- Body of a closed 1.2 kW servo motor. It holds the stator, joins the two end pieces and sheds about 50 W of winding heat to still air.
- Datum: front end face, on the motor axis. The rear end face is at 130 mm.
- Stator stack: 100.15 mm outside, 60 mm long, rear face at 90 mm. It must not slip at 12 N m, even hot.
- Front spigot: 99.96 mm, 4 mm long. Rear spigot: 97.96 mm, 4 mm long.
- At each end, four M5 screws on a 114 mm circle, the first 33° above horizontal on the right, seen from the rear, entering 9.2 mm.
- On top, 55 mm above the axis: a connector base on four M3 screws, entering 5.1 mm at most, in a 31 mm square centred at 109 mm. Four 2 mm wires pass up inside it.
- Flange bolts on a 130 mm circle at 45° need room for 16 mm washers.
- IP65; earth passes through the end faces. 10,000 a year.

A constant section with cooling ribs suits an extrusion in aluminium 6063-T6, sawn to 130 mm and bored. The ribs are 1.8 mm wide with 3 mm grooves. They stand on a 109.8 mm tube, which leaves 4.9 mm of wall round the stack.

The front bore is 100 mm and the rear one 98 mm, so their step at 90 mm locates the stack. Heated to 150 °C, the bore grows by about 0.30 mm and the 100.15 mm stack slides in; cooling grips it.

The M5 screws use 4.2 mm ports extruded in the section, each open through a 2 mm slit, so the die needs no separate core for them. Only their ends are tapped, 15 mm deep.

The top keeps a flat 37.6 mm wide for the connector base. An 18 mm hole passes the wires. The M3 holes stop 5.9 mm down, with at least 2 mm of metal below, so they don't leak. The corners stay about 10 mm clear of each flange bolt's axis. The outside is painted black. The end faces stay bare and dry to pass the earth, so liquid sealant goes on the spigots to keep water out.

CAD program (build123d, mm):

```python
"""Housing. z runs rearward from the motor's mounting face, so the front end face, the brief's datum, lies at z = 12; y is up."""

import math
from build123d import *

FRAME = 110  # servo motor flange: 110 square, pilot 95, four holes on 130
FLANGE_T = 12
TIE_CIRCLE, TIE_ANGLE = 114, 33  # the M5 screws that hold the two end pieces on the housing
TIE_D = 5
TIE_THREAD = 15
LEAD_IN = 0.5
HOUSING_END = 142
GROOVE_W, GROOVE_PITCH, GROOVE_FIRST, GROOVES = 3, 4.8, 11.2, 5
BLOCK_HALF = 35.5  # half the width of a side's block of ribs
LOBE_D, PORT_D, PORT_SLIT = 9.2, 4.2, 2
REAR_BORE = 98
LEAD_HOLE = 18
STATOR_D = 100
STACK_Z, SHEET, SHEETS = 42, 0.5, 120
STACK = SHEET * SHEETS
STACK_END = STACK_Z + STACK
POWER_Z = 121
PEDESTAL_THREAD = 5.9
SOCKET_PITCH = 31


def level(z):
    return Plane.XY.offset(z)


def polar(radius, angle):
    return radius * math.cos(math.radians(angle)), radius * math.sin(math.radians(angle))


def section(points):
    """A half section of (radius, z) points, to revolve about z."""
    with BuildSketch(Plane.XZ) as half:
        with BuildLine():
            Polyline(*points, close=True)
        make_face()
    return half.sketch


def square(pitch):
    return [(a * pitch / 2, b * pitch / 2) for a, b in ((1, 1), (-1, 1), (-1, -1), (1, -1))]


TIES = [polar(TIE_CIRCLE / 2, TIE_ANGLE + 90 * k) for k in range(4)]
UP = (Align.CENTER, Align.CENTER, Align.MIN)
DOWN = (Align.CENTER, Align.CENTER, Align.MAX)


def housing_profile():
    """The extrusion's outside: a tube with four blocks of ribs, each with an open screw port on one flank. The top keeps a wider flat for the connector base."""
    half, last_rib = FRAME / 2, GROOVE_FIRST + (GROOVES - 1) * GROOVE_PITCH - GROOVE_W / 2
    with BuildSketch() as profile:
        for side in range(4):
            with Locations(Rot(0, 0, 90 * side)):
                with Locations((half, -BLOCK_HALF)):
                    Rectangle(half, BLOCK_HALF + last_rib, align=(Align.MAX, Align.MIN))
        for side in range(4):
            grooves = [way * (GROOVE_FIRST + k * GROOVE_PITCH) for way, count in ((1, GROOVES - 1), (-1, GROOVES)) for k in range(2 if side == 1 else 0, count)]
            with Locations(Rot(0, 0, 90 * side)):
                with Locations(*[(half, t) for t in grooves]):
                    Rectangle(2 * (half - BLOCK_HALF - 2), GROOVE_W, mode=Mode.SUBTRACT)
        fillet([v for v in profile.vertices() if max(abs(v.X), abs(v.Y)) > half - 0.01], 0.5)
        Circle(half - 0.1)
        with Locations(*TIES):
            Circle(LOBE_D / 2)
        for side in range(4):
            with Locations(Rot(0, 0, 90 * side)):
                with Locations(TIES[0]):
                    Circle(PORT_D / 2, mode=Mode.SUBTRACT)
                    Rectangle(PORT_SLIT, LOBE_D, align=(Align.CENTER, Align.MIN), mode=Mode.SUBTRACT)
    return profile.sketch


front, rear, c = STATOR_D / 2, REAR_BORE / 2, LEAD_IN
with BuildPart() as housing:
    extrude(level(FLANGE_T) * housing_profile(), HOUSING_END - FLANGE_T)
    # stator seat with its shoulder, and the rear spigot's seat behind it
    revolve(section([(0, FLANGE_T), (front + c, FLANGE_T), (front, FLANGE_T + c), (front, STACK_END), (rear, STACK_END), (rear, HOUSING_END - c), (rear + c, HOUSING_END), (0, HOUSING_END)]), Axis.Z, mode=Mode.SUBTRACT)
    with Locations(*[(x, y, z) for x, y in TIES for z in (FLANGE_T, HOUSING_END - TIE_THREAD)]):
        Cylinder(TIE_D / 2, TIE_THREAD, align=UP, mode=Mode.SUBTRACT)
    with Locations(Plane((0, FRAME / 2, POWER_Z), (1, 0, 0), (0, 1, 0))):
        Cylinder(LEAD_HOLE / 2, 12, align=DOWN, mode=Mode.SUBTRACT)
        with Locations(*square(SOCKET_PITCH)):
            Cylinder(1.5, PEDESTAL_THREAD, align=DOWN, mode=Mode.SUBTRACT)

result = housing.part
```
